Blue light has to get from a lamp inside a wheel's hub out to its clear tread, and this piece is the window. Take the floor of the hub's pocket as zero, outward positive; it lies 22.7 mm from the axle.

The pocket is 16.6 x 11.6 mm with 1.8 mm corners, and its sides open by 2°. In its floor is an opening, 7 x 4.5 mm with 1 mm corners, which narrows inward by 1° through 2 mm of nylon. The lamp sits just behind.

Afterwards hot polyurethane is moulded over the pocket, out to the tread at 32 mm from the axle. It must not leak in to the lamp, and should be no thicker than 8 mm over the flat part. In use, the wheel's 500 N can stand right on this spot, and 1 kN for a moment. Yearly need: 800,000.

Clear polycarbonate, tinted blue, passes the light and is stiff enough to stand under the tread. The piece is solid, so the load goes straight through it.

A plate of 16.4 x 11.4 mm drops into the pocket with 0.1 mm of play all round. It rests on about 155 mm² of floor round the opening: 500 N gives 3.2 MPa, and 1 kN 6.5 MPa. At 1.5 mm thick it leaves 7.8 mm of polyurethane above.

Underneath, a plug 1.5 mm long is 0.08 mm larger than the opening. Pressed in, it holds the cover until the tyre is moulded, helps to keep the melt out and brings the light through the wall. With its 1° of draft alone, a square end would still be 0.03 mm larger than the opening's mouth and could catch on the edge. So a 0.3 mm chamfer runs round that end: it enters with 0.29 mm to spare on every side, and the 1.2 mm of plug above it does the gripping. On top, a domed lens, 4.5 mm across and 1.4 mm high, stands over the plug.

It is injection-moulded in a polished cavity, with drafted sides and no slides.

CAD program (FreeCAD, mm):

```python
"""LED cover. Its plug takes the lamp's light to the lens; its plate bears the tread, and shuts the window against the tyre's melt."""

import math

import FreeCAD as App
import Part
from FreeCAD import Vector

PLUG_GRIP = 0.08  # a moulded piece is this much larger than the seat it is pressed into
DRAFT = 1
POCKET_L = 16.6
POCKET_W = 11.6
POCKET_CORNER = 1.8
POCKET_DRAFT = 2
WINDOW_L, WINDOW_W, WINDOW_CORNER = 7, 4.5, 1  # through the pocket's floor
COVER_H, COVER_PLAY, LENS_D, LENS_H = 1.5, 0.1, 4.5, 1.4
PLUG_H = 1.5  # the cover's plug is pressed into the window
PLUG_LEAD = 0.3  # chamfer round the plug's end, which would else be larger than the window's mouth


def rounded_rect(length, width, corner, grow=0, z=0):
    """A rounded rectangle, grown by the same amount on every side."""
    x, y = length / 2 - corner, width / 2 - corner
    arcs = [
        Part.makeCircle(corner + grow, Vector(cx, cy, z), Vector(0, 0, 1), start, start + 90)
        for cx, cy, start in ((x, y, 0), (-x, y, 90), (-x, -y, 180), (x, -y, 270))
    ]
    edges = []
    for arc, following in zip(arcs, arcs[1:] + arcs[:1]):
        side = Part.makeLine(arc.Vertexes[-1].Point, following.Vertexes[0].Point)
        edges += [arc, side]
    return Part.Wire(edges)


def pocket(height, play=0):
    """A lamp's pocket, from its floor outward."""
    size = (POCKET_L - 2 * play, POCKET_W - 2 * play, POCKET_CORNER - play)
    floor = rounded_rect(*size)
    mouth = rounded_rect(
        *size, grow=height * math.tan(math.radians(POCKET_DRAFT)), z=height
    )
    return Part.makeLoft([floor, mouth], True, True)


def window(depth, grip=0):
    """The opening in a pocket's floor, from there inward."""
    size = (WINDOW_L + grip, WINDOW_W + grip, WINDOW_CORNER + grip / 2)
    outer = rounded_rect(*size)
    inner = rounded_rect(*size, grow=-depth * math.tan(math.radians(DRAFT)), z=-depth)
    return Part.makeLoft([inner, outer], True, True)


def cover_outside(play=0):
    lens_r = (LENS_D**2 / 4 + LENS_H**2) / (2 * LENS_H)
    lens_z = COVER_H + LENS_H - lens_r
    rim = math.degrees(math.asin((COVER_H - lens_z) / lens_r))  # latitude of the lens's rim
    lens = Part.makeSphere(lens_r, Vector(0, 0, lens_z), Vector(0, 0, 1), rim, 90, 360)
    return pocket(COVER_H, play).fuse(lens)


plug = window(PLUG_H, PLUG_GRIP)
plug_end = min(plug.Faces, key=lambda face: face.CenterOfMass.z)
plug = plug.makeChamfer(PLUG_LEAD, plug_end.Edges)
cover = cover_outside(COVER_PLAY).fuse(plug).removeSplitter()

result = cover
Part.show(result)
```
